In an electronic pipette a linear stepper's lead screw must push a tube down and pull it up again, and this small part joins the two: a 5 mm magnet in the tube's end clings to it with 6 N, turns on it when the head is turned, and lets go when the head is taken off. Heights run from the magnet's face at rest: the screw ends in an M2 × 0.4 stub, 4 mm long, below a shoulder at 7 mm, and the part travels from 2.3 mm below rest to 12.7 mm above. It must keep the screw from turning and stop it at both ends with up to 15 N, by a 3.3 mm wide slot from 2.2 to 19.7 mm in a surrounding guide tube of 13.5 to 13.9 mm bore and 17.6 mm outside; a ring of 7.3 mm bore stands round the magnet up to 1.7 mm, the place is dry, and 6,000 are needed a year.

The magnet needs a flat steel face that it can both cling to and turn on. The lower end is therefore closed and 5.6 mm across, wider than the 5 mm magnet, and it still passes the 7.3 mm ring at the bottom of the stroke.

A wing 3 mm wide reaches 9 mm from the axis, right through the guide tube's wall, with 0.15 mm of play a side in the slot. It is 2.5 mm high, so the 17.5 mm slot leaves exactly the 15 mm of travel. It sits at the upper end, where it stays 0.5 mm above the ring at the lowest position. At a stop, 15 N acts about 5 mm from the wing's root: 15 × 5 / (3 × 2.5² / 6) = 24 MPa, which is low for sintered steel.

Round body and wing are two plain levels without an undercut, so the part can be pressed in a die and sintered. The blind M2 hole is drilled and tapped afterwards, with 4.7 mm of thread for the 4 mm stub. The surface is blackened.

The part in FreeCAD (millimetres):

```python
"""Slider. Screwed on the lead screw; its wing keeps the screw from turning, and the pushrod's magnet clings to its face"""

import FreeCAD as App
import Part
from FreeCAD import Vector

THREAD_D = 18
SLIDER_D = 5.6
SLIDER_H = 7
SLIDER_TAP = 4.7
WING_W = 3
WING_H = 2.5

body = Part.makeCylinder(SLIDER_D / 2, SLIDER_H)
wing = Part.makeBox(WING_W, THREAD_D / 2, WING_H, Vector(-WING_W / 2, 0, SLIDER_H - WING_H))
part = body.fuse(wing).removeSplitter()

# Tapped hole, pilot hole and its drill point
part = part.cut(Part.makeCylinder(1, SLIDER_TAP, Vector(0, 0, SLIDER_H - SLIDER_TAP)))
part = part.cut(Part.makeCylinder(0.8, SLIDER_H - SLIDER_TAP - 1.6, Vector(0, 0, 1.6)))
part = part.cut(Part.makeCone(0, 0.8, 0.5, Vector(0, 0, 1.1)))

result = part.removeSplitter()
Part.show(result)
```
